Design the moving lower half of a drone's sprung landing leg. It slides 15 mm up through a fixed plastic guide with a 10 mm bore, 31 mm long, and must not fall out of it. Take the guide's lower end as datum. Above the guide, in a 12.1 mm bore, a spring of 11 mm outside and 7.8 mm inside diameter pushes down with up to 98 N. A 6 mm rubber buffer, 12 mm long, must ride on the slider's top and stand 9 mm clear of it. Below, a rubber foot with an 8.6 mm bore, 32 mm deep, begins 21 mm under the datum and reaches the ground at 60 mm. Landings bring 77 N upward and half as much sideways, in sand and salt. 160 a year.

Sideways load sizes the shaft: 38.5 N at 60 mm is 2.3 N m at the guide's mouth, and a 9.9 mm solid bar sees 24 MPa. Aluminium carries that easily, so I turn the slider in one piece, 86 mm long, and anodise it. The shaft has 0.1 mm of play in the guide.

A head 11.6 mm across and 2 mm high lands on the guide's upper end and keeps the slider in. It also seats the spring and clears the 12.1 mm bore by 0.25 mm a side. A hole in it, 5.8 mm wide and 3 mm deep, grips the rubber buffer and leaves 9 mm standing.

Below, the bar steps down to a 9 mm peg, 32 mm long, which stretches the foot's bore by 0.4 mm. The full shaft runs to 20 mm below the guide, so the 15 mm stroke never brings the step into it.

The part in CadQuery (millimetres):

```python
"""Leg slider. z points up; the guide's lower end, the datum, is at z = -103, 1 mm under LEG_COLLAR."""

import cadquery as cq

LEAD = 0.3  # chamfer of the head's upper edge
SQUEEZE = 0.2  # the rubber buffer is this much wider than its hole
LEG_COLLAR = -102
SLIDER_D = 10
FOOT_PEG_D = 9
FOOT_PEG_END = -156
NECK_TOP = -124
BUSH_L = 30
SLIDER_HEAD_D, SLIDER_HEAD_H = 11.6, 2  # it lands on the guide and keeps the slider in
SLIDER_TOP = LEG_COLLAR + BUSH_L + SLIDER_HEAD_H
BUMP_D = 6
BUMP_SEAT = 3
LEG_SLIDER = [(0, FOOT_PEG_END), (FOOT_PEG_D / 2, FOOT_PEG_END), (FOOT_PEG_D / 2, NECK_TOP), (SLIDER_D / 2 - 0.05, NECK_TOP + 1),
              (SLIDER_D / 2 - 0.05, SLIDER_TOP - SLIDER_HEAD_H), (SLIDER_HEAD_D / 2, SLIDER_TOP - SLIDER_HEAD_H), (SLIDER_HEAD_D / 2, SLIDER_TOP),
              (0, SLIDER_TOP)]

slider = (
    cq.Workplane("XZ")
    .polyline(LEG_SLIDER)
    .close()
    .revolve(360, (0, 0, 0), (0, 1, 0))
    .faces("<Z").edges().chamfer(1)
    .faces(">Z").edges().chamfer(LEAD)
    .faces(">Z").workplane(origin=(0, 0, SLIDER_TOP))
    .hole(BUMP_D - SQUEEZE, BUMP_SEAT)
)

result = slider
```
